A toy insect needs a round eye that presses onto a single stud, 4.8 mm across and 1.7 mm high, midway across a brick's 7.8 mm wide face. Seen from the front it should fill that width, and it must also serve as a one-stud round plate elsewhere: 3.2 mm from face to face, with a place on its front for any socket made for the same stud. It carries nothing but its own weight, shaken at about 2.5 g, and a child pulls it off by hand. Yearly need: 100,000, indoors, with stud fits held to 0.01 mm.

The grip on one stud is all that holds this piece, so the socket comes first: round, 4.75 mm across, 0.05 mm under the stud, and 2.0 mm deep for a stud of 1.7 mm. Injection-moulded ABS holds that fit and springs back after each removal.

The skirt round the socket is 6.6 mm across, which leaves a wall of 0.93 mm. Only the front 1.1 mm widens to a 7.8 mm flange and gives the full round face. The mould parts on the flange's straight rim, between its two rounded edges, and both halves draw straight.

The front stud is closed, as an eye should be. A 2.6 mm hollow behind it leaves 1.05 to 1.2 mm of plastic at the end and 1.1 mm round the side, so no thick lump sinks. A dimple 1 mm across and 0.15 mm deep takes the gate, so its mark stays below the surface that a neighbour may sit on.

CAD program (CadQuery, mm):

```python
"""Eye. The socket's mouth is on z = 0, and the front points to +z."""

import cadquery as cq

WIDTH = 7.8
PLATE_H = 3.2
STUD_D = 4.8
STUD_H = 1.7
STUD_EDGE = 0.2  # rounding that leads a stud into its socket
CLUTCH = 0.05  # a socket is this much tighter than its stud, which asks for moulds that hold 0.01
SOCKET = STUD_D - CLUTCH
SOCKET_DEPTH = 1.8
ROOF = 1.2  # top wall of bricks and plates
LEAD_IN = 0.3  # chamfer of sockets and seats
EDGE = 0.1
SKIRT_D = 6.6
FLANGE_H = 1.1
STUD_CORE_D = 2.6  # hollow under a solid stud
DIMPLE = (1, 0.15)  # across and deep, for the gate in the middle of the stud


def stud(diameter=STUD_D):
    return cq.Workplane("XY").circle(diameter / 2).extrude(STUD_H).faces(">Z").edges().fillet(STUD_EDGE)


def round_socket(depth=SOCKET_DEPTH):
    """The room for one stud, with its lead-in."""
    lead_in = cq.Solid.makeCone(SOCKET / 2 + LEAD_IN / 2, SOCKET / 2, LEAD_IN)
    return cq.Workplane("XY").circle(SOCKET / 2).extrude(depth).union(cq.Workplane(obj=lead_in))


flange = (
    cq.Workplane("XY", origin=(0, 0, PLATE_H - FLANGE_H))
    .circle(WIDTH / 2)
    .extrude(FLANGE_H)
    .edges("%CIRCLE")
    .fillet(EDGE)
)

eye = (
    cq.Workplane("XY")
    .circle(SKIRT_D / 2)
    .extrude(PLATE_H)
    .union(flange)
    .union(stud().translate((0, 0, PLATE_H)))
    .faces(">Z")
    .workplane(origin=(0, 0, PLATE_H + STUD_H))
    .hole(DIMPLE[0], DIMPLE[1])
    .cut(round_socket(PLATE_H - ROOF))
    .cut(cq.Workplane("XY").circle(STUD_CORE_D / 2).extrude(PLATE_H + STUD_H - ROOF))
)

result = eye
```
